Bracket for the belt motor of a camera slider. Datum: shaft axis, with z = 0 at the motor's mounting face, z along the shaft.

- Motor: NEMA 17, 42 square, pilot 22 x 2, four M3 threads 5 deep on a 31 square, M3x10 screws.
- Pulley: its 14 mm hub comes down to z = 5.5.
- End plate: a flat face at x = -21.5. At z = 3.5 it brings two M4 screws at y = ±9.5, reaching 6.2 past the face, and two 3 mm dowels at y = ±3, standing out 6.
- Belt cover, on the pulley side: two M3 screws at (0, ±16.5), ending at z = 0.8. Recesses 6 wide and 2.2 deep over the motor's screw heads locate it.
- Socket cap, behind z = 0: 23 wide, x = 21.4 to 39, with M3 threads at (30.5, ±6) for M3x10 screws.

The belt pulls up to 100 N toward the end plate at z = 17. Keep within y = ±22. 1,500 a year.

The bracket is a flat 6061 plate, 7 mm thick, milled from both faces and then drilled in its edge. That edge meets the end plate, so no separate angle is needed.

The belt tips the joint about its pulley-side edge, which a 0.3 chamfer puts at z = 6.7, with 100 x 10.3 = 1,030 N mm. The two M4 screws, 3.2 from that edge, resist it with 322 N together. Their threads are 7.4 deep and leave 1.5 of metal on each side. The dowels slip into 3.03 holes and set the position.

A 22.05 bore centres the motor's pilot and lets the pulley hub in. The motor's screws are sunk 1.2, so they enter 4.2 of the 5 available. Their heads then stand 1.8 proud and locate the belt cover.

An ear 23 wide reaches x = 39 and carries the socket cap. Its screws are sunk 3.2, so nothing stands out there. Radii of 12 join the ear to the body.

The model, in CadQuery:

```python
"""Motor plate. The motor's bracket: its edge is dowelled and screwed to the end plate."""

import cadquery as cq

M3 = (3, 0.5, 2.5, 3.4)
M4 = (4, 0.7, 3.3, 4.5)
LEAD_IN = 0.3
M3_COUNTERBORE = 6
END_HEIGHT = 42
MOTOR_HOLES = 31
UNIT_LENGTH = 43
UNIT_R = 2
MOTOR_PLATE_THICK = 7
EAR_REACH, EAR_WIDTH, EAR_ROOT, EAR_R = 39, 23, 28, 12
PILOT_BORE = 22.05
MOTOR_SCREW_SINK = 1.2
CAP_SCREW_SINK = 3.2
HOUSING_SCREW_Y = 16.5
UNIT_SCREW_Z = 9.5
UNIT_TAP_DEPTH = 7.4
DOWEL_Z = 3
DOWEL_SLIP_D = 3.03
DOWEL_SLIP_DEPTH = 7
CAP_SCREW_X, CAP_SCREW_Y = 30.5, 6


def pilot_depth(thread, depth):
    """How deep the tap drill goes under a blind thread."""
    return depth + 1.6 * thread[1]


def motor_plate_blank():
    x, y, ear = UNIT_LENGTH / 2, END_HEIGHT / 2, EAR_WIDTH / 2
    return (
        cq.Workplane("XY")
        .polyline([(-x, -y), (x, -y), (EAR_ROOT, -ear), (EAR_REACH, -ear), (EAR_REACH, ear), (EAR_ROOT, ear), (x, y), (-x, y)])
        .close()
        .extrude(MOTOR_PLATE_THICK)
        .edges("|Z").filter(lambda e: abs(e.Center().x - EAR_ROOT) > 0.01).fillet(UNIT_R)
        .edges("|Z").filter(lambda e: abs(e.Center().x - EAR_ROOT) < 0.01).fillet(EAR_R)
        .faces("|Z").edges().chamfer(LEAD_IN)
    )


UNIT_THREADS = [(y, 0) for y in (-UNIT_SCREW_Z, UNIT_SCREW_Z)]
UNIT_DOWELS = [(y, 0) for y in (-DOWEL_Z, DOWEL_Z)]
HOUSING_SCREWS = [(0, y) for y in (-HOUSING_SCREW_Y, HOUSING_SCREW_Y)]
CAP_SCREWS = [(CAP_SCREW_X, y) for y in (-CAP_SCREW_Y, CAP_SCREW_Y)]
EDGE_MIDDLE = (0, 0, MOTOR_PLATE_THICK / 2)

plate = motor_plate_blank()

# pilot bore, led in from below
plate = (
    plate.faces("<Z").workplane(origin=(0, 0, 0))
    .cskHole(PILOT_BORE, PILOT_BORE + 2 * LEAD_IN, 90)
)

# motor, cap and housing screws, from above
plate = (
    plate.faces(">Z").workplane(origin=(0, 0, 0))
    .rarray(MOTOR_HOLES, MOTOR_HOLES, 2, 2)
    .cboreHole(M3[3], M3_COUNTERBORE, MOTOR_SCREW_SINK)
    .faces(">Z").workplane(origin=(0, 0, 0))
    .pushPoints(CAP_SCREWS)
    .cboreHole(M3[3], M3_COUNTERBORE, CAP_SCREW_SINK)
    .faces(">Z").workplane(origin=(0, 0, 0))
    .pushPoints(HOUSING_SCREWS)
    .cskHole(M3[0], M3[0] + 2 * LEAD_IN, 90)
)

# blind threads and dowel holes in the edge
plate = (
    plate.faces("<X").workplane(origin=EDGE_MIDDLE)
    .pushPoints(UNIT_THREADS)
    .cskHole(M4[0], M4[0] + 2 * LEAD_IN, 90, depth=UNIT_TAP_DEPTH)
    .faces("<X").workplane(origin=EDGE_MIDDLE)
    .pushPoints(UNIT_THREADS)
    .hole(M4[2], depth=pilot_depth(M4, UNIT_TAP_DEPTH))
    .faces("<X").workplane(origin=EDGE_MIDDLE)
    .pushPoints(UNIT_DOWELS)
    .cskHole(DOWEL_SLIP_D, DOWEL_SLIP_D + 2 * LEAD_IN, 90, depth=DOWEL_SLIP_DEPTH)
)

result = plate
```
